A kitchen robot arm stands on this housing, which drops through a 110 mm hole in the worktop and holds the first joint and two controller boards. Heights are from the worktop surface.

The joint is a cartridge that enters from above. Its seam lies 65.5 mm up; it needs a 76 mm seat down to 11 mm below the seam and a 74.2 mm sealing bore behind, and has eight M3 side threads 7.5 mm below the seam, whose screws a 7 mm wide band covers. It reaches 76 mm below the seam. The shell beside it continues the arm's 83 mm diameter. A 4 mm steel ring lies on the worktop and carries the housing by eight M3 screws on a 94 mm circle.

The boards are 97 mm across and hang from three M3 posts on an 88 mm circle, 88 degrees apart. A floor with a 100 mm spigot and six M2.5 side threads, 65 mm below the worktop, closes the bottom, and housing and floor must stay within 100 mm below the worktop. The arm tilts it with up to 107 N m. IP54; 1,000 a year.

Everything here is concentric, so the base is turned in one piece from thick 6061-T6 tube, drilled and painted. No casting tool is needed, and the joint's seat and the floor's bore are both finished by turning.

The lower can is 107 mm outside and 100 mm inside. That clears the worktop hole by 1.5 mm all round and the boards by the same. The neck is 83 mm across.

Its weakest ring is at the groove for the cover band, 82 mm outside and 76 mm inside. With a section modulus of 14,200 mm³, 107 N m gives 8 MPa, or about 9 where the eight screw holes cut it.

Between neck and can is a roof 10 mm thick. M3 threads enter it from above for the steel ring and from below for the board posts. Together they are deeper than the roof, so the two sets stand at different angles. Countersunk holes take the joint's eight side screws and six screws for the floor.

The part in CadQuery (millimetres):

```python
"""Base. Z = 0 is the underside of the floor that closes it; the worktop surface is at Z = 71.5."""

import cadquery as cq

SEAM = 137  # of the first roll joint, from the base
EDGE, GAP = 0.3, 0.5
PITCH = {3: 0.5}
CLEARANCE = {2.5: 2.7, 3: 3.2}
SUNK_HEAD = 2.24
SUNK_BY = 0.1
SEAT, SEAL_BORE, BAND_AT, BAND = 76, 74.2, 7.5, 7
RING_SCREWS = 8
RING_FIRST = 22.5
LAND = 11
BARREL = 41.5
GROOVE = 0.5
BASE_D, BASE_BORE, BASE_H, BASE_ROOF = 107, 100, 71.5, 10  # the controller housing hangs under the counter
FLOOR_T = 3
DISC_PCD = 94
DECK_PCD = 88
DECK_ANGLES = (182, 270, 358)


def spin(corners):
    """Turned piece about Z from its half section, corners (radius, z)."""
    return cq.Workplane("XZ").polyline(corners).close().revolve(360, (0, 0, 0), (0, 1, 0))


def sunk(m, depth):
    """Cutter for a countersunk clearance hole that runs down from Z = 0."""
    r, head, end = CLEARANCE[m] / 2, SUNK_HEAD * m / 2 + SUNK_BY, depth + 0.5
    return spin([(0, 0.2), (head + 0.02, 0.2), (head + 0.02, 0.02), (r, r - head), (r, -end), (0, -end - 0.6 * r)])


def tapped(m, length):
    """Cutter for a tapped blind hole that runs down from Z = 0."""
    pitch = PITCH[m]
    r, tap_depth, depth = (m - pitch) / 2, length + 2 * pitch, length + 3.6 * pitch
    return spin([(0, 0.2), (m / 2, 0.2), (m / 2, -tap_depth), (r, -tap_depth), (r, -depth), (0, -depth - 0.6 * r)])


def drill(body, cutter, angles):
    for a in angles:
        body = body.cut(cutter.rotate((0, 0, 0), (0, 0, 1), a))
    return body


def circle_of(count, first=0):
    return [first + 360 * i / count for i in range(count)]


top = SEAM - GAP / 2
land = SEAM - LAND
band_top, band_end = SEAM - BAND_AT + BAND / 2, SEAM - BAND_AT - BAND / 2
roof = BASE_H - BASE_ROOF
seat_r, seal_r, base_r, bore_r = SEAT / 2, SEAL_BORE / 2, BASE_D / 2, BASE_BORE / 2

base = spin([
    # outside, with the groove of the band
    (BARREL - EDGE, top), (BARREL, top - EDGE),
    (BARREL, band_top), (BARREL - GROOVE, band_top), (BARREL - GROOVE, band_end), (BARREL, band_end),
    (BARREL, BASE_H), (base_r - EDGE, BASE_H), (base_r, BASE_H - EDGE),
    (base_r, FLOOR_T + EDGE), (base_r - EDGE, FLOOR_T),
    # inside, with the seat of the cartridge
    (bore_r + EDGE, FLOOR_T), (bore_r, FLOOR_T + EDGE), (bore_r, roof),
    (seal_r + EDGE, roof), (seal_r, roof + EDGE),
    (seal_r, land - EDGE), (seal_r + EDGE, land), (seat_r, land),
    (seat_r, top - EDGE), (seat_r + EDGE, top),
])

band_screw = sunk(3, BARREL - seat_r).rotate((0, 0, 0), (0, 1, 0), 90).translate((BARREL - GROOVE, 0, SEAM - BAND_AT))
base = drill(base, band_screw, circle_of(RING_SCREWS))

floor_screw = sunk(2.5, base_r - bore_r).rotate((0, 0, 0), (0, 1, 0), 90).translate((base_r, 0, FLOOR_T + 3.5))
base = drill(base, floor_screw, circle_of(6, 30))

disc_screw = tapped(3, 6.1).translate((DISC_PCD / 2, 0, BASE_H))
base = drill(base, disc_screw, circle_of(RING_SCREWS, RING_FIRST))

deck_post = tapped(3, 6).rotate((0, 0, 0), (1, 0, 0), 180).translate((DECK_PCD / 2, 0, roof))
base = drill(base, deck_post, DECK_ANGLES)

result = base
```
